Each wheel of a small robot hangs on its gearmotor's shaft through this part. Distances run outward from the gearbox face.

- Shaft: 6 mm, ending at 17 mm, with a flat 2.5 mm from its centre that starts at 4.5 mm.
- A fixed boss, 12 mm across, ends at 4 mm and must not be touched.
- Wheel: inner face at 12.9 mm, with a central bore at least 12.3 mm wide over its first 5 mm, narrowing to 12.1 mm deeper in.
- Three M2.5 screws come through the wheel on a 22 mm circle and reach 3 mm past its inner face.
- Torque 0.55 N m either way; 22 N across the wheel, whose middle is at 28.9 mm.
- The wheel must run true and come off the shaft with a hex key.
- 8,000 a year. Indoor use, but bare steel would rust in the hand.

Running true means that bore, face and wheel pilot must share one axis, so the part is turned. 11SMnPb30 cuts fast and holds small threads better than aluminium; zinc plating stops rust.

The flange is 28 mm across and 3 mm thick, exactly the reach of the three M2.5 screws, which thread into it. That leaves 1.75 mm outside each hole. A 12.15 mm pilot, 4 mm long, centres the wheel.

Behind the flange a 15 mm hub runs back 5.4 mm and ends 4.5 mm from the gearbox, 0.5 mm clear of the boss. Between the chamfers the bore holds the shaft over 11.6 mm.

An M4 x 5 set screw bears on the flat. From 2.5 mm off centre it reaches 7.5 mm, the hub's own radius, so nothing sticks out. It sits close behind the flange, where the flat is present. At the shaft's surface 0.55 N m is 183 N, and the flat keeps the screw from slipping round.

The model, in build123d:

```python
"""Coupling. z points outward from the flange's outer face, which lies 12.9 mm from the gearbox face."""

from build123d import *

HUB_PCR = 11
FLANGE_D, FLANGE_T = 28, 3  # coupling
COUPLING_HUB_D, COUPLING_HUB_L = 15, 5.4
PILOT_D, PILOT_L = 12.15, 4
SET_SCREW_D = 4
SET_SCREW_CLOCK = 60
SET_SCREW_Z = -FLANGE_T - SET_SCREW_D / 2 - 0.2
LEAD_IN = 0.4
SHAFT_D = 6
LOW = (Align.CENTER, Align.CENTER, Align.MIN)
HIGH = (Align.CENTER, Align.CENTER, Align.MAX)

hub_end = -FLANGE_T - COUPLING_HUB_L
with BuildPart() as coupling:
    Cylinder(FLANGE_D / 2, FLANGE_T, align=HIGH)
    Cylinder(COUPLING_HUB_D / 2, -hub_end, align=HIGH)
    Cylinder(PILOT_D / 2, PILOT_L, align=LOW)
    Hole(SHAFT_D / 2)
    rims = coupling.edges().filter_by(GeomType.CIRCLE)
    chamfer([e for e in rims if e.radius > FLANGE_D / 2 - 0.1 or not hub_end + 0.1 < e.center().Z < PILOT_L - 0.1], LEAD_IN)
    with PolarLocations(HUB_PCR, 3):
        Hole(1.25)  # M2.5
    with Locations(Rot(0, 0, SET_SCREW_CLOCK) * Pos(0, 0, SET_SCREW_Z) * Rot(0, 90, 0)):
        Cylinder(SET_SCREW_D / 2, COUPLING_HUB_D, align=LOW, mode=Mode.SUBTRACT)  # M4

result = coupling.part
```
